In each pole of a vacuum breaker, a bell crank pushes the contact rod up through this joint. The rod ends in a round steel fork, 22 mm across, with a 12.5 mm slot and a reamed 8 mm cross hole. The crank is 8 mm thick, runs in the middle of the slot and has a slot of its own, 8.1 mm wide and 9.5 mm long, so it rocks and slides a little on the part at every stroke. At the end of its stroke, a little past closed, it presses with 1,650 N. The part goes in from the rear, at one pole through a 16 mm hole in a plate, and must come out again for service. It runs greased inside a closed box. Three to a breaker makes 3,000 a year.

The crank's slot touches the pin along a line 8 mm long, so each millimetre carries about 200 N while it slides. That calls for a hard, smooth surface: C45, turned, hardened and ground.

The shank is 7.95 mm, a running fit in the reamed hole. Between the fork's cheeks 1,650 N bends it with about 5.5 N m, or 110 MPa, and shears it with 17 MPa on two sections. Strength is no worry; wear sets the choice.

A head 11 mm across and 2 mm thick stops the pin at the rear, and passes the 16 mm hole. At the other end a groove, 6 mm at its root and 0.8 mm wide, takes a standard clip that pushes on sideways. It begins 22.1 mm from the head, just outside the 22 mm fork, so the pin cannot be clamped.

The model, in CadQuery:

```python
"""Clevis pin."""

import cadquery as cq

PLAY = 0.05
CLEVIS_D = 22
PIN_D = 8

grip = CLEVIS_D + 0.1

shank = PIN_D - PLAY
pin = (
    cq.Workplane("XY", origin=(0, 0, -2))
    .circle(11 / 2)
    .extrude(2)
    .faces(">Z")
    .workplane()
    .circle(shank / 2)
    .extrude(grip)
    .faces(">Z")
    .workplane()
    .circle(6 / 2)
    .extrude(0.8)
    .faces(">Z")
    .workplane()
    .circle(shank / 2)
    .extrude(2)
    .faces("<Z or >Z")
    .edges()
    .chamfer(0.5)
)

result = pin
```
